To aim a camera pod through 180 degrees, a servo with the same travel turns this gear at 60 degrees a second, with 18 mN m at its peak. The gear sits on a 4.4 mm trunnion with flats 3.3 mm apart, between the pod's shoulder and a fixed wall 1.6 mm from it, in a pocket of 8.9 mm radius; its partner is a nylon gear of module 0.5 with 32 teeth and a 20 degree pressure angle, on a parallel axis 16 mm away, with a face from 0 to 1.2 mm off the shoulder. It runs dry for the life of the product, must not let the pod wobble visibly, and is needed 100,000 times a year.

Equal travel on both shafts means 1:1, so this gear also has 32 teeth of module 0.5, with an 8.5 mm tip radius.

Acetal runs dry against nylon with little wear and hardly swells in damp air. It is moulded, with the gate on the web so that no tooth carries a scar.

The gear is 1.4 mm wide. That covers the partner's whole face and leaves 0.2 mm to the wall, which also keeps the gear on its trunnion without a screw. At 18 mN m the teeth carry 2.25 N at 8 mm radius, about 10 MPa over the 1.2 mm of contact.

The bore is 0.04 mm smaller than the trunnion, round and across the flats, so there is no play in that joint. The teeth are thinned for 0.12 mm of backlash in the mesh, or 0.9 degrees at the pod. That leaves room for the nylon to swell; the remaining wobble has to be damped elsewhere.

CAD program (build123d, mm):

```python
"""Pod gear. Drives the pod by the flats, and is shut in between the pod's shoulder and the fixed wall."""

import math
from build123d import *

TRUNNION_D = 4.4
TRUNNION_FLATS = 3.3
MODULE, TEETH, GEAR_W, BACKLASH = 0.5, 32, 1.4, 0.12
GEAR_R = MODULE * (TEETH + 2) / 2


def gear_outline():
    """Involute teeth, 20 degree pressure angle, one of them on +x."""
    pitch_r = MODULE * TEETH / 2
    base_r, root_r = pitch_r * math.cos(math.radians(20)), pitch_r - 1.25 * MODULE
    involute = lambda r: math.tan(a := math.acos(min(base_r / r, 1))) - a
    half = lambda r: (math.pi * MODULE - BACKLASH) / 4 / pitch_r + involute(pitch_r) - involute(r)
    spot = lambda r, a: (r * math.cos(a), r * math.sin(a))
    radii = (root_r, pitch_r - 0.1, GEAR_R)
    with BuildSketch() as outline:
        with BuildLine():
            for k in range(TEETH):
                a, step = k * math.tau / TEETH, math.tau / TEETH
                up, down = (ThreePointArc(*[spot(r, a + s * half(r)) for r in radii]) for s in (-1, 1))
                Line(up @ 1, down @ 1)
                Line(down @ 0, spot(root_r, a + step - half(root_r)))
        make_face()
    return outline.sketch


with BuildPart() as gear:
    extrude(gear_outline(), amount=GEAR_W, dir=(0, 0, 1))
    with BuildSketch():
        Circle(TRUNNION_D / 2 - 0.02)
        Rectangle(TRUNNION_FLATS - 0.04, TRUNNION_D, mode=Mode.INTERSECT)
    extrude(amount=GEAR_W, mode=Mode.SUBTRACT)

result = gear.part
```
